The post of a small cherry picker turns on an upright steel pin and carries the arms through two side plates.

Heights are from the post's lower face, which rests on a foot. The steel pin, 5 mm in diameter, rises 14.5 mm into the post on its axis and is fixed there. It turns with the post and carries the hand's torque to a stop under the foot. The side plates have 10 mm between them, and 5 mm cross pins hold them to the post at 75.5 and 103 mm. Between the same plates the lower arm, 10 mm deep, pivots at 124 mm and swings from 39° below level to 8.5° above.

On the near side a screw eye holds the hose end of the ram. Its ring is centred 22 mm up and 10 mm off the post's face, and 7.5 mm of its 2.5 mm thread goes into the post. The ram pushes on it with up to 24 N. The loaded arms bend the post with 0.22 N m. No screw point may come through.

The plates set the width, so this is planed 10 mm square pine strip, crosscut and drilled in a jig. It is 110 mm long. That puts 7 mm of wood above the upper cross pin's centre, and the lowered arm still clears the top by about 2.7 mm.

The cross pins go in 5.1 mm holes, snug on a 5 mm dowel. The blind hole for the steel pin is also 5.1 mm, 14.5 mm deep, with room for adhesive. The weakest section is at a cross hole, with a modulus of about 145 mm³, where 0.22 N m makes 1.5 MPa.

A 1.5 mm pilot hole at 22 mm takes the screw eye. It is 7.5 mm deep, so the drill stays inside the strip, and the screw's point stops 2.5 mm short of the far face. The pilot passes about 5 mm above the tip of the steel pin's hole, which keeps the two from splitting into each other.

CAD program (OpenSCAD, mm):

```openscad
/*
Post, lying along x: its lower face is at x = 0 and its near side toward -y.

HEAD_Z and POST_EYE_Z are heights above the table, which is 16 mm below that face.
*/

$fn = 96;
eps = 0.01;

STRIP = 10;  // planed square strip
EASE = 0.5;  // radius on the long edges of strips
BOARD = 6;  // thickness of the base under the foot
FIXED_HOLE = 5.1;  // for the cross pins, which are pushed in, and the steel pin, which is glued
HOLE_MOUTH = 5.9;  // lead-in of every dowel hole
PILOT = 1.5;  // for screw eyes
PILOT_DEPTH = 7.5;
POST_L = 110;
SWIVEL_DEPTH = 14.5;  // of the upright steel pin on which the post turns, and which carries the hand's torque to the stop
HEAD_Z = 167.5;  // top pivot
ARM_PITCH = 27.5;  // between the arms
HEAD_FIX = 48.5;  // down to the upper fixing pin
POST_EYE_Z = 38;
POST_Z = BOARD + STRIP;

// A planed strip along x, with eased edges.
module strip(start, end, thick = STRIP) {
    translate([start, 0, 0])
        rotate([90, 0, 90])
            linear_extrude(end - start)
                offset(r = EASE)
                    square([thick - 2 * EASE, STRIP - 2 * EASE], center = true);
}

// What a drill takes away going up from the origin: the hole, its lead-in at each open end, and the drill's point in a blind one.
module bore(d, depth, through = true, mouth = HOLE_MOUTH) {
    r = d / 2;
    lead = max(mouth - d, 0) / 2;
    top = [
        [0, -eps], [r + lead, -eps],
        if (lead > 0) each [[r + lead, 0], [r, lead]]
    ];
    bottom = through
        ? [
            if (lead > 0) each [[r, depth - lead], [r + lead, depth]],
            [r + lead, depth + eps], [0, depth + eps]
        ]
        : [[r, depth], [0, depth + 0.3 * d]];
    rotate_extrude()
        polygon(concat(top, bottom));
}

module cross_hole(x, d, thick = STRIP, mouth = HOLE_MOUTH) {
    translate([x, -thick / 2, 0])
        rotate([-90, 0, 0])
            bore(d, thick, mouth = mouth);
}

module pilot() {
    bore(PILOT, PILOT_DEPTH, through = false, mouth = 0);
}

POST_HOLES = [for (z = [-HEAD_FIX, -HEAD_FIX - ARM_PITCH]) HEAD_Z + z - POST_Z];
POST_PILOT = POST_EYE_Z - POST_Z;

module post() {
    difference() {
        strip(0, POST_L);
        for (x = POST_HOLES)
            cross_hole(x, FIXED_HOLE);
        rotate([0, 90, 0])
            bore(FIXED_HOLE, SWIVEL_DEPTH, through = false);
        translate([POST_PILOT, -STRIP / 2, 0])
            rotate([-90, 0, 0])
                pilot();
    }
}

post();
```
